The hook of a model train coupler dips when it meets another vehicle and must come back by itself. Design its spring: 10,000 a year, for damp and sun. Positions are (x, z) in mm from the hook's pivot, x outward, z up.

- Fixed end: a plastic post with its face at x = −19.5. A slot 2.8 wide and 1.8 high goes through it, level with the pivot.
- Moving end: the hook's tail, a blade 2.4 thick, with a notch for a 1.6 thick part. The notch is at (−2, −7.7) at rest and at (−5.1, −6.1) after the full 25° dip.
- The hook also swings 12° to each side and should return to the middle.
- It must push lightly at rest, and the full dip should take less than 1 N at the hook's nose, 50 out.
- A shank lies above from x = −16 outward, its underside at z = 0.5. Beyond x = −6 this slopes down, to −3.2 at x = 1. Under it a screw head, 5.5 across, reaches down to z = −0.9 at x = −11, and a rib to z = −2.1 near x = −7.5. Sideways there is room.
- It should fit without tools or extra parts.

A steel coil would need a seat at each end and could rust. Acetal springs well and lets both seats be moulded on, so this is one flat zigzag, 1.6 mm thick, from a two-plate mould. Plain acetal turns brittle in the sun, so it must be a black, UV-stabilised grade.

From a point 1 mm off the post, the way to the notch shrinks from 18.2 to 14.8 mm during the dip. The spring is made 1.2 too long, so it pushes at rest and is squeezed 4.6 in all. Five bows share that. Their legs are 1.1 wide and their crowns 1.5, because bending peaks at the crowns. I estimate 1.2 % strain and about 0.2 N at the nose; both need a test, also after a hot summer, since acetal relaxes.

A 2.6 x 1.6 tang plugs into the post, bent 25° from the zigzag so that this points at the notch. A fork with a 2.6 gap straddles the blade and centres the hook sideways.

The part in CadQuery (millimetres):

```python
"""Hook spring. Flat in XY, along +x from the knee of its tang to the root of its fork. At its free length: shoulder and fork together stand PRELOAD into their seats.
The origin is the knee, drawn at (-18.5, 0) from the hook's pivot; in place, +x slopes 25 degrees down to the notch. POST_X and HOOK_X count from the vehicle's axle, NOTCH_X and KNEE_X from the pivot."""

from math import cos, radians
import cadquery as cq

PLAY = 0.2  # between mouldings that move
POST_X = 64.5
HOOK_X = 84
HOOK_T = 2.4
NOTCH_X = -2
SPRING_ANGLE = 25
SPRING_T, SPRING_WIRE, SPRING_LEGS, SPRING_PITCH, SPRING_SWAY, SPRING_CROWN = 1.6, 1.1, 5, 3.6, 6.5, 0.4
TANG_W, TANG_L, PRONG_L, FORK_GAP = 2.6, 6, 5, HOOK_T + PLAY
SHOULDER_L, PRELOAD, PRELOAD_AT_FORK = 1, 1.2, 0.5  # the spring is so much longer than its place
KNEE_X = POST_X + SHOULDER_L - HOOK_X
SPRING_L = (NOTCH_X - KNEE_X) / cos(radians(SPRING_ANGLE))
SPRING_START = SPRING_L + PRELOAD_AT_FORK - SPRING_LEGS * SPRING_PITCH - SPRING_WIRE / 2

root = SPRING_L + PRELOAD_AT_FORK
outer_r = (SPRING_PITCH + SPRING_WIRE) / 2
inner_r = (SPRING_PITCH - SPRING_WIRE) / 2
crown_y = SPRING_SWAY + SPRING_CROWN

spring = cq.Workplane("XY").box(SPRING_START + SPRING_WIRE / 2, TANG_W + 2, SPRING_T, centered=(False, True, True))
for i in range(SPRING_LEGS):  # each bow is a U with a round end, thickest at its crown
    x = SPRING_START + (i + 0.5) * SPRING_PITCH
    side = 1 if i % 2 == 0 else -1
    bow = (
        cq.Workplane("XY")
        .moveTo(x - outer_r, 0)
        .lineTo(x - outer_r, side * crown_y)
        .threePointArc((x, side * (crown_y + outer_r)), (x + outer_r, side * crown_y))
        .lineTo(x + outer_r, 0)
        .lineTo(x + inner_r, 0)
        .lineTo(x + inner_r, side * SPRING_SWAY)
        .threePointArc((x, side * (SPRING_SWAY + inner_r)), (x - inner_r, side * SPRING_SWAY))
        .lineTo(x - inner_r, 0)
        .close()
        .extrude(SPRING_T / 2, both=True)
    )
    spring = spring.union(bow)

fork = (
    cq.Workplane("XY")
    .polyline([
        (root - SPRING_WIRE, -FORK_GAP / 2 - SPRING_WIRE),
        (root + PRONG_L, -FORK_GAP / 2 - SPRING_WIRE),
        (root + PRONG_L, -FORK_GAP / 2),
        (root, -FORK_GAP / 2),
        (root, FORK_GAP / 2),
        (root + PRONG_L, FORK_GAP / 2),
        (root + PRONG_L, FORK_GAP / 2 + SPRING_WIRE),
        (root - SPRING_WIRE, FORK_GAP / 2 + SPRING_WIRE),
    ])
    .close()
    .extrude(SPRING_T / 2, both=True)
)
spring = spring.union(fork)

# tang, with a shoulder against the post
shoulder_l = SHOULDER_L + PRELOAD - PRELOAD_AT_FORK
tang = (
    cq.Workplane("XY")
    .box(TANG_L, TANG_W, SPRING_T)
    .translate((-TANG_L / 2, 0, 0))
    .union(cq.Workplane("XY").box(shoulder_l, TANG_W + 2, SPRING_T).translate((-shoulder_l / 2, 0, 0)))
    .rotate((0, 0, 0), (0, 1, 0), -SPRING_ANGLE)
)
knee = cq.Workplane("XZ").circle(SPRING_T / 2).extrude((TANG_W + 2) / 2, both=True)

result = spring.union(tang).union(knee)
```
